- Job: carry one long edge of the ceiling in a wafer-cleaning bench. One ledge runs along the front, one along the rear.
- Datum: x from the bench's left end, y from its front, z from the ground.
- Front support: a 304 tube with its rear face at y 51.5 and its top at z 1790. Three posts 50 mm wide stand on it in the same plane, at x 500, 2000 and 3500.
- Rear support: a 304 sheet wall facing forward at y 1197.5, up to z 1830.
- Three ceiling pans rest at z 1830 and reach from y 58 to y 1194. Their M5 screws lie 28 mm from each support face, at x 200, 1200, 1500, 2500, 2800 and 3800.
- Free length: x 51.5 to 3948.5.
- Each pan with its fan and filter weighs up to 50 kg, so a ledge carries 735 N.
- Acid and ammonia fumes below. 24 a year.

Both supports are upright faces and the pans need a level one, so the ledge is an angle: 50 × 50 × 3 mm in 304, sawn to 3897 mm and welded on.

The upright leg hangs down from z 1830 to z 1780. At the front it therefore laps the tube by 10 mm; a 40 mm leg would only reach the tube's top edge. The level leg gives the pans at least 43.5 mm to lie on.

Bending hardly matters. The load is 735 / 3897 = 0.19 N/mm, and even at the leg's tip, 47 mm out, it gives 6 × 0.19 × 47 / 3² = 6 MPa. The thickness serves the threads: six M5 holes are tapped straight into the leg, and 3 mm holds nearly four turns. No nuts are then needed above the wafers.

The holes are symmetrical about the middle, so the same piece, turned round, fits the rear wall. It is passivated after welding.

The part in FreeCAD (millimetres):

```python
"""Ceiling ledge, drawn from its own corner: z runs along the bench, x down the upright leg, y out along the level leg.

At the front, that corner lies at the bench's x 51.5, y 51.5, z 1830.
"""

import FreeCAD as App
import Part
from FreeCAD import Vector

RIGHT = Vector(1, 0, 0)


def extent(span):
    return span[1] - span[0]


def row(count, pitch, middle=0):
    return [middle + pitch * (k - (count - 1) / 2) for k in range(count)]


LENGTH = 4000
MIDDLE = LENGTH / 2
SKIN = 1.5
WELL_X = row(3, 1300, MIDDLE)
TUBE = 50
INSET = SKIN + TUBE
INSIDE_X = (INSET, LENGTH - INSET)
ANGLE_T = 3
LEDGE = 50
LEDGE_SCREW = 28
PAN_SCREW_X = row(2, 1000)


def angle_bar(leg, length, t=ANGLE_T):
    corners = [(0, 0), (leg, 0), (leg, t), (t, t), (t, leg), (0, leg), (0, 0)]
    outline = Part.makePolygon([Vector(x, y, 0) for x, y in corners])
    return Part.Face(outline).extrude(Vector(0, 0, length))


ledge = angle_bar(LEDGE, extent(INSIDE_X))
holes = [
    Part.makeCylinder(5 / 2, ANGLE_T, Vector(0, LEDGE_SCREW, well + x - INSET), RIGHT)
    for well in WELL_X
    for x in PAN_SCREW_X
]

result = ledge.cut(holes)
Part.show(result)
```
